On the side of a robot arm's elbow is a cast aluminium junction box, in which four cable plugs are joined; this part closes it to IP54 and is opened when a motor is changed. The box's rim is 124 × 88 mm with 19 mm corners, 11 mm wide all round, and carries a 1 mm rubber gasket; its M4 threads, 11 mm deep, lie at (±52.5, ±34.5) and (0, ±38.5) mm from the centre. The plugs stay below the rim, the elbow swings in the open and may be knocked by work or tools, and 400 are wanted each year.

Flat is enough, since the box itself is deep enough for the plugs. The lid is laser-cut from S235 and takes the rim's own outline, 124 × 88 mm with 19 mm corners, so no edge stands proud to catch a sleeve or a cable as the elbow swings.

Its 4 mm thickness is for the gasket and for knocks: screws are up to 69 mm apart, and a thin sheet would bow between them and let the rubber go slack. Six 4.5 mm holes take M4 screws straight through. At 14 mm long they pass 4 mm of lid and the squeezed gasket and still hold about 9 mm in aluminium, more than two diameters, which suits threads that are opened again in service.

The blank is tumbled to break the laser's edges, because hands hold it, and then painted with the arm.

The part in FreeCAD (millimetres):

```python
"""Junction lid."""

import FreeCAD as App
import Part
from FreeCAD import Vector

CLEARANCE = {2: 2.4, 3: 3.4, 4: 4.5, 5: 5.5, 6: 6.6, 8: 9, 10: 11, 16: 18}


def corners(a, b):
    return [(a, b), (-a, b), (-a, -b), (a, -b)]


JUNCTION_SIZE = (124, 88, 19)
LID_THICK, LID_POINTS = 4, [*corners(52.5, 34.5), (0, 38.5), (0, -38.5)]


def rounded(width, height, radius, thick):
    plate = Part.makeBox(width, height, thick, Vector(-width / 2, -height / 2, 0))
    upright = [e for e in plate.Edges if e.BoundBox.ZLength > thick / 2]
    return plate.makeFillet(radius, upright)


lid = rounded(*JUNCTION_SIZE, LID_THICK)
holes = [Part.makeCylinder(CLEARANCE[4] / 2, LID_THICK + 2, Vector(x, y, -1)) for x, y in LID_POINTS]
lid = lid.cut(holes)

result = lid
Part.show(result)
```
